- The point at which an ionizing air bar makes its ions, at ±5.5 kV pulsed.
- Datum: the tip, with distances measured back along the axis.
- Holder: a plastic jet hole, 1 mm in diameter, guides the needle from 3.3 to 4.8 mm. Air flows out along it through two flutes.
- Sleeve: a brass tube with a blind 1 mm bore, from 5.3 to 12 mm, holds it and feeds the current, 0.11 mA at most.
- Surroundings: clean dry air, corona and ozone without pause; wiped with alcohol about every two weeks.
- 30,000 a year, six in each bar.

Continuous corona wears a point away, and a blunt point makes fewer ions. Tungsten is chosen because it stands this erosion well. It is hard to machine, so the shape is kept to what cutting and grinding give: drawn 1 mm wire, cut 12 mm long, with one ground cone.

The cone has an included angle of 20° and ends in a flat of 0.1 mm, since a perfect point would only break off. It is (1 − 0.1)/2 / tan 10° = 2.6 mm long. The jet hole starts at 3.3 mm, so the needle has its full diameter there and the flutes keep their area.

The rear end is plain and square. It bottoms in the sleeve, which sets the tip's position, with 6.7 mm of its length in the bore.

The model, in FreeCAD:

```python
"""Needle."""

from math import radians, tan

import FreeCAD as App
import Part
from FreeCAD import Vector

NEEDLE_D = 1
NEEDLE_L = 12
TIP_D = 0.1
TIP_ANGLE = 20
TIP_L = (NEEDLE_D - TIP_D) / 2 / tan(radians(TIP_ANGLE / 2))


def turned(*points):
    """A solid of revolution about Z from (radius, z) corners."""
    corners = [Vector(r, 0, z) for r, z in points]
    profile = Part.Face(Part.makePolygon(corners + corners[:1]))
    return profile.revolve(Vector(0, 0, 0), Vector(0, 0, 1), 360)


result = turned((0, 0), (TIP_D / 2, 0), (NEEDLE_D / 2, TIP_L), (NEEDLE_D / 2, NEEDLE_L), (0, NEEDLE_L))
Part.show(result)
```
